This wheel passes the motor's torque to a shaft in a valve drive. For hand operation the gear that drives it, an idler, slides out of mesh. Heights from the shaft's shoulder, on which the wheel rests.
- Shaft: hexagon 6.94 mm across flats, up to 4.3 mm. A bush flange follows at 4.5 mm.
- Idler: 21 teeth, module 0.7, no profile shift, axis 25.2 mm away. In mesh it lies from 0 to 4 mm; out of mesh, its top is at -1 mm. Grooves 1 mm deep point the upper ends of its teeth.
- It returns from below, pushed by a spring of only 6 to 11 N. Teeth that butt must slip into mesh once either gear turns.
- A parallel 8 mm shaft stands 23.2 mm away, and another wheel's top is at -0.8 mm.
- Tooth force: up to 269 N with the motor stalled.
- Greased; 4,000 a year.

Centre distance and module give 51 teeth and an outside diameter of 37.1 mm. That passes the neighbouring 8 mm shaft with 0.65 mm to spare.

The idler comes in from below with little force, and flat tooth ends could rest on each other. On the underside each gap is therefore opened by a 45° groove 1 mm deep, which leaves the teeth with roof-shaped ends that steer the idler's teeth into the gaps. The upper face never meets the idler's edge, so it stays plain.

The wheel is 4 mm thick, like the idler, and ends 0.3 mm below the top of the hexagon, so it cannot rub on the bush. If only the 2 mm between the two gears' pointed ends carried the load, the roots would see 269 / (2 × 0.7 × 0.4) = 480 MPa. Case-hardened 16MnCr5 suits that and the knocks of engaging.

The blank is turned, broached and hobbed. Its 7 mm hexagon bore carries the torque, with a slight gap for retaining compound.

CAD program (CadQuery, mm):

```python
"""Fast wheel."""

from math import acos, cos, degrees, pi, radians, sin, tan
import cadquery as cq

FAST_WHEEL = (0.7, 51, 0, 44.5, 48.5)
BACKLASH = 0.06
POINT = 1
FAST_AF = 7


def polar(r, angle):
    return r * cos(radians(angle)), r * sin(radians(angle))


def slope(angle):
    return tan(radians(angle))


def tip_d(gear):
    return gear[0] * (gear[1] + 2 + 2 * gear[2])


def around(tool, n):
    """The tool in each of the n gaps."""
    return (
        cq.Workplane("XY")
        .polarArray(0, 180 / n, 360, n)
        .eachpoint(lambda loc: tool.val().moved(loc))
    )


def teeth(blank, gear):
    """Cuts 20 degree involute teeth into a blank that stands on z = 0; a tooth lies on +x."""
    m, n, shift, z0, z1 = gear
    base, root, tip = m * n / 2 * cos(radians(20)), tip_d(gear) / 2 - 2.25 * m, tip_d(gear) / 2

    def involute(r):
        a = acos(min(base / r, 1))
        return tan(a) - a

    def half(r):
        return degrees((pi / 2 + 2 * shift * slope(20) - BACKLASH / m) / n + involute(m * n / 2) - involute(r))

    form = max(base, root + 0.4 * m)
    radii = (root + 0.2 * m, form, (form + tip) / 2, tip + 0.1)
    left = [polar(r, 180 / n - half(r)) for r in radii]
    right = [(x, -y) for x, y in left]
    gap = (
        cq.Workplane("XY")
        .moveTo(*right[0])
        .lineTo(*right[1])
        .threePointArc(right[2], right[3])
        .lineTo(tip + m, 0)
        .lineTo(*left[3])
        .threePointArc(left[2], left[1])
        .lineTo(*left[0])
        .threePointArc((root, 0), right[0])
        .close()
        .extrude(z1 - z0)
    )
    return blank.cut(around(gap, n))


def wheel(gear, af):
    height = gear[4] - gear[3]
    blank = cq.Workplane("XY").circle(tip_d(gear) / 2).extrude(height)
    socket = cq.Workplane("XY").polygon(6, af / cos(radians(30))).extrude(height)
    return teeth(blank, gear).cut(socket)


def point_r(gear):
    """Where the groove that points the teeth ends in each gap."""
    return tip_d(gear) / 2 - 1.4 * gear[0]


blank = wheel(FAST_WHEEL, af=FAST_AF)
gear = FAST_WHEEL

groove_end = (
    cq.Workplane("XZ", origin=(point_r(gear), 0, 0))
    .polyline([(0, 0), (POINT, 0), (0, POINT)])
    .close()
    .revolve(360, (0, 0), (0, 1))
)
vee = (
    cq.Workplane("YZ", origin=(point_r(gear), 0, 0))
    .polyline([(-POINT, 0), (POINT, 0), (0, POINT)])
    .close()
    .extrude(2 * gear[0])
    .union(groove_end)
)

result = blank.cut(around(vee, gear[1]))
```
